Rear cover for a pneumatic slide, 3,000 a year. It closes the cylinder, brings in the air and holds the home stop.

From the housing's left face and base (x, z): the bore is 10 mm at 31.7, 9.7, with the piston stopping 4.5 mm inside; a 3 mm air passage to the rod side opens at 24.4, 6.4. The home stop, an M6 × 0.5 sleeve with a lock clamp up to 5 mm deep, lies at 16.2, 18.9 and takes 1,200 N rearward. The clamp has a 7.3 mm eye round the sleeve and a 4.8 mm wide tongue, whose M2.5 screw lies at 22.2, 19.5. A second 6 mm sleeve at 10.2, 13.3 moves with the table and must pass right through. Its carrier comes 8.5 mm in, filling x 5.4 to 27.6 at z 17.2 to 23.5, and x 5.4 to 20.5 below, down to z 8.8. Its corners are rounded, to 3.1 mm at the lower left and 1.2 mm at 27.6, 17.2; the lower right one is cut at 45° from 18.7, 8.8 to 20.5, 10.6, and a 3.5 mm fillet fills the step at 20.5, 17.2.

The housing's rear face has M3 threads at 4.7, 3.9, at 38.2, 3.9 and at 24.2, 13.8, and a 2.5 mm dowel at 10.5, 3.9 that stands out 3 mm. Its two sensor slots, 3.9 mm wide at 33.9, 19.2 and 38.7, 16.7, must stay open to the rear.

Stay within the housing's 42 × 23.4 mm and 25 mm of length. Air: 8 bar, M3 fittings 8 mm across, right or rear.

The moving sleeve needs an opening along the whole length, so a 6061-T6 extrusion brings the outline and that window together. Faces, pocket, spigot and air ways are machined.

A 9 mm deep pocket leaves 0.5 mm behind the moving carrier. The cover is 20.5 mm long, which leaves an 11.5 mm rear wall. After the 5 mm clamp pocket, 6.5 mm of thread holds the stop: 1,200 / (π × 6 × 6.5 × 0.5) ≈ 20 MPa in shear. The window's upper edge curves round the stop at 4.5 mm radius to leave metal there.

A spigot, 9.95 × 3.5 mm with an O-ring groove, closes the bore and ends 1 mm short of the piston. A face seal joins the air passage. The side ports are 9 mm apart, so 8 mm fittings clear. At the two rear ports they need a seal thicker than the 0.5 mm spot face. Three M3 screws hold the cover.

The part in CadQuery (millimetres):

```python
"""Cover."""

import math
import cadquery as cq

BORE_AT = (31.7, 9.7)  # low on the right, under both sensor slots
PASSAGE_AT, PASSAGE_D = (24.4, 6.4), 3  # air to the rod side, in line with the lower rear port
REAR_FEED_AT, REAR_FEED_D = (33, 10.5), 2  # air to the rear chamber, in line with the upper rear port
PITCH = {2: 0.4, 2.5: 0.45, 3: 0.5, 4: 0.7}
CLEAR = {2: 2.4, 2.5: 2.8, 3: 3.4, 4: 4.3}
CAP_BORE = {2.5: (4.7, 2.7), 3: (6, 3.1)}  # counterbore diameter and depth
DOWEL_DEPTH = 3.9
DOWEL_SLIP = 2.6  # drilled where a spigot locates too, as here
LEAD, FACE_BREAK = 0.3, 0.15  # lead-in chamfers, broken edges
DRILL_POINT, MILLED_R = 118, 1.6
WIDTH = 42
EDGE_R = 0.3
GUIDE_X = 16.5
CHANNEL_HALF, CHANNEL_FLOOR, CHANNEL_R = 11.5, 8, 3
CHANNEL_RAMP_X, CHANNEL_STEP_X, CHANNEL_SHELF, SHELF_R = 18.9, 21, 16.7, 3  # room for the carrier
BEVEL_ANGLE = 30
COVER_SCREWS = [(4.7, 3.9), (38.2, 3.9), (24.2, 13.8)]
COVER_DOWEL_AT = (10.5, 3.9)
COVER_L, INSET, COVER_BOTTOM, COVER_TOP = 20.5, 0.25, 0.3, 23.2
COVER_STEP, COVER_LEDGE = (31.4, 17.6), (37.6, 14)
FLUTE_Z, FLUTE_R, FLUTE_DEPTH = 21.5, 0.75, 0.45
WINDOW_LEFT, WINDOW_RIGHT, WINDOW_BOTTOM, WINDOW_TOP, WINDOW_LOW_TOP = 5.2, 20.2, 7.5, 17, 14.4
WINDOW_BIG_R, WINDOW_R, WINDOW_ARC_R = 3.1, 0.5, 4.5
POCKET_DEPTH, POCKET_BEVEL = 9, 1.7
SPOT_D, SPOT_DEPTH = 5.5, 0.5
PORT_DEPTH, PORT_DRILLING = 5, 1.6  # M3 air ports
SIDE_PORT_Z = 7.8
EXTEND_PORT, RETRACT_PORT = (-4.5, SIDE_PORT_Z), (-13.5, SIDE_PORT_Z)  # (y, z) on the right side, with room for two 8 mm fittings
SIDE_FEED_AT = (BORE_AT[0], SIDE_PORT_Z)  # from the front side port to the rear chamber
SPIGOT_D, SPIGOT_L, SPIGOT_GROOVE_Y = 9.95, 3.5, 1.2
RING_GROOVE_D = 8.4
RING_GROOVE_W = 1.3
TRANSFER_D, TRANSFER_DEPTH = 5, 0.75  # O-ring 3 x 1
REAR_STOP_AT = (16.2, 18.9)
REAR_CLAMP_ANGLE = 5.5
SLEEVE_D = 6
CLAMP_ARM = 6
CLAMP_EYE_D = 7.5
CLAMP_W = 5
CLAMP_ROOT_R = 0.6
CLAMP_POCKET_DEPTH = 5
REARWARD, FORWARD = 90, -90  # turns about x


def tan(degrees):
    return math.tan(math.radians(degrees))


def on_face(tool, points, y, way):
    """The tool at each (x, z) of the face at y."""
    tool = tool.rotate((0, 0, 0), (1, 0, 0), way)
    return cq.Workplane().newObject([tool.translate((x, y, z)).val() for x, z in points])


def round_corners(body, corners, depth):
    """Rounds the lengthwise edge at each (x, z, radius) of a body that runs rearward from y = 0."""
    for x, z, radius in corners:
        if radius:
            body = body.edges(cq.selectors.NearestToPointSelector((x, -depth / 2, z))).fillet(radius)
    return body


def turned(profile):
    """A solid of revolution about z from its (radius, z) profile."""
    return cq.Workplane("XZ").polyline(profile).close().revolve(360, (0, 0), (0, 1))


def hole(*steps, lead=0, point=False):
    """What a stepped hole takes away: (diameter, depth) from the mouth inward, with a lead-in and a drill point."""
    radius = steps[0][0] / 2
    profile, above = [(0, 0), (radius + lead, 0)], lead
    for k, (diameter, depth) in enumerate(steps):
        if k or lead:
            profile.append((diameter / 2, -above))
        profile.append((diameter / 2, -depth))
        above = depth
    return turned(profile + [(0, -above - point * steps[-1][0] / 2 / tan(DRILL_POINT / 2))])


def drill_depth(size, thread):
    """A blind tapped hole is drilled three pitches deeper than its thread."""
    return thread + 3 * PITCH[size]


def channel_corners(top, bevel, shelf_r):
    """The room that table and carrier run in, open at the top between two bevels."""
    left, right = GUIDE_X - CHANNEL_HALF, GUIDE_X + CHANNEL_HALF
    lip, ramp = top - bevel * tan(BEVEL_ANGLE), CHANNEL_FLOOR + CHANNEL_STEP_X - CHANNEL_RAMP_X
    over = bevel + 9
    return [(left - over, lip + over * tan(BEVEL_ANGLE), 0), (left, lip, 0.2), (left, CHANNEL_FLOOR, CHANNEL_R), (CHANNEL_RAMP_X, CHANNEL_FLOOR, 2),
            (CHANNEL_STEP_X, ramp, 2), (CHANNEL_STEP_X, CHANNEL_SHELF, SHELF_R), (right, CHANNEL_SHELF, shelf_r), (right, lip, 0.2),
            (right + over, lip + over * tan(BEVEL_ANGLE), 0)]


def cover_body():
    left, right = INSET, WIDTH - INSET
    corners = [(left, COVER_BOTTOM, EDGE_R), (right, COVER_BOTTOM, EDGE_R), (right, COVER_LEDGE[1], EDGE_R), (*COVER_LEDGE, 0.5),
               (*COVER_STEP, 0.8), (COVER_STEP[0], COVER_TOP, EDGE_R), (left, COVER_TOP, EDGE_R)]
    flute_half = math.sqrt(FLUTE_R**2 - (FLUTE_R - FLUTE_DEPTH) ** 2)
    body = (
        cq.Workplane("XZ")
        .polyline([corner[:2] for corner in corners])
        .lineTo(left, FLUTE_Z + flute_half)
        .threePointArc((left + FLUTE_DEPTH, FLUTE_Z), (left, FLUTE_Z - flute_half))
        .close()
        .extrude(COVER_L)
    )
    return round_corners(body, corners, COVER_L)


def window():
    """The opening that the front stop reaches through; its upper edge goes round the rear stop."""
    x, z = REAR_STOP_AT
    knee = (x - math.sqrt(WINDOW_ARC_R**2 - (z - WINDOW_TOP) ** 2), WINDOW_TOP)
    corners = [(*knee, WINDOW_R), (WINDOW_LEFT, WINDOW_TOP, WINDOW_R), (WINDOW_LEFT, WINDOW_BOTTOM, WINDOW_BIG_R),
               (WINDOW_RIGHT, WINDOW_BOTTOM, WINDOW_R), (WINDOW_RIGHT, WINDOW_LOW_TOP, WINDOW_R)]
    opening = (
        cq.Workplane("XZ")
        .polyline([corner[:2] for corner in corners])
        .lineTo(x, WINDOW_LOW_TOP)
        .tangentArcPoint(knee, relative=False)
        .close()
        .extrude(COVER_L)
    )
    return round_corners(opening, corners, COVER_L)


def cover_pocket():
    """The carrier's room in the cover: the housing's channel, with a cutter's radius on the shelf."""
    corners = channel_corners(COVER_TOP, POCKET_BEVEL, MILLED_R)
    pocket = cq.Workplane("XZ").polyline([corner[:2] for corner in corners]).close().extrude(POCKET_DEPTH)
    return round_corners(pocket, corners, POCKET_DEPTH)


def teardrop():
    """A clamp's pocket: an eye round the stop, and a tongue along +x."""
    tongue = cq.Workplane().center(CLAMP_ARM / 2, 0).slot2D(CLAMP_ARM + CLAMP_W, CLAMP_W).extrude(-CLAMP_POCKET_DEPTH)
    return (
        cq.Workplane()
        .circle(CLAMP_EYE_D / 2)
        .extrude(-CLAMP_POCKET_DEPTH)
        .union(tongue)
        .edges("|Z")
        .edges(cq.selectors.BoxSelector((CLAMP_ARM / 4, -CLAMP_W, -CLAMP_POCKET_DEPTH), (CLAMP_ARM / 2, CLAMP_W, 0)))
        .fillet(CLAMP_ROOT_R)
    )


def stop_seat(through, screw_hole):
    """What a stop, its clamp and the clamp's screw take out of a wall, from its rear face."""
    return teardrop().union(hole((SLEEVE_D, through))).union(screw_hole.translate((CLAMP_ARM, 0, 0)))


rear, right = -COVER_L, WIDTH - INSET
cover = cover_body().faces("<Y").edges().chamfer(FACE_BREAK)
cover = cover.cut(window()).cut(cover_pocket())

# Spigot that closes the bore
r, root, groove = SPIGOT_D / 2, RING_GROOVE_D / 2, SPIGOT_GROOVE_Y
spigot = turned([(0, 0), (r, 0), (r, groove), (root, groove), (root, groove + RING_GROOVE_W), (r, groove + RING_GROOVE_W),
                 (r, SPIGOT_L - LEAD), (r - LEAD, SPIGOT_L), (0, SPIGOT_L)])
cover = cover.union(on_face(spigot, [BORE_AT], 0, FORWARD))

cover = (
    cover.copyWorkplane(cq.Workplane("XZ", origin=(0, rear, 0)))
    .pushPoints(COVER_SCREWS)
    .cboreHole(CLEAR[3], *CAP_BORE[3])
)
cover = cover.cut(on_face(hole((DOWEL_SLIP, DOWEL_DEPTH), lead=LEAD, point=True), [COVER_DOWEL_AT], 0, FORWARD))
seat = stop_seat(COVER_L - POCKET_DEPTH, hole((2.5, COVER_L - POCKET_DEPTH))).rotate((0, 0, 0), (0, 0, 1), REAR_CLAMP_ANGLE)
cover = cover.cut(on_face(seat, [REAR_STOP_AT], rear, REARWARD))

# Air: two M3 ports at the rear, two at the side, and their drillings
port = (3, PORT_DEPTH), (3 - PITCH[3], drill_depth(3, PORT_DEPTH))
rear_port = hole((SPOT_D, SPOT_DEPTH), *port, point=True)
passage = hole((TRANSFER_D, TRANSFER_DEPTH), (PASSAGE_D, PORT_DRILLING / 2 - RETRACT_PORT[0]), point=True)
rear_feed = hole((REAR_FEED_D, SPIGOT_L + COVER_L - PORT_DEPTH - 1))
side_feed = hole((REAR_FEED_D, SPIGOT_L + REAR_FEED_D / 2 - EXTEND_PORT[0]), point=True)
cover = (
    cover.cut(on_face(rear_port, [PASSAGE_AT, REAR_FEED_AT], rear, REARWARD))
    .cut(on_face(passage, [PASSAGE_AT], 0, FORWARD))
    .cut(on_face(rear_feed, [REAR_FEED_AT], SPIGOT_L, FORWARD))
    .cut(on_face(side_feed, [SIDE_FEED_AT], SPIGOT_L, FORWARD))
)
for (y, z), (x, _) in ((EXTEND_PORT, SIDE_FEED_AT), (RETRACT_PORT, PASSAGE_AT)):
    for tool in (hole(*port, lead=FACE_BREAK, point=True), hole((PORT_DRILLING, right - x), point=True)):
        cover = cover.cut(tool.rotate((0, 0, 0), (0, 1, 0), 90).translate((right, y, z)))

result = cover
```
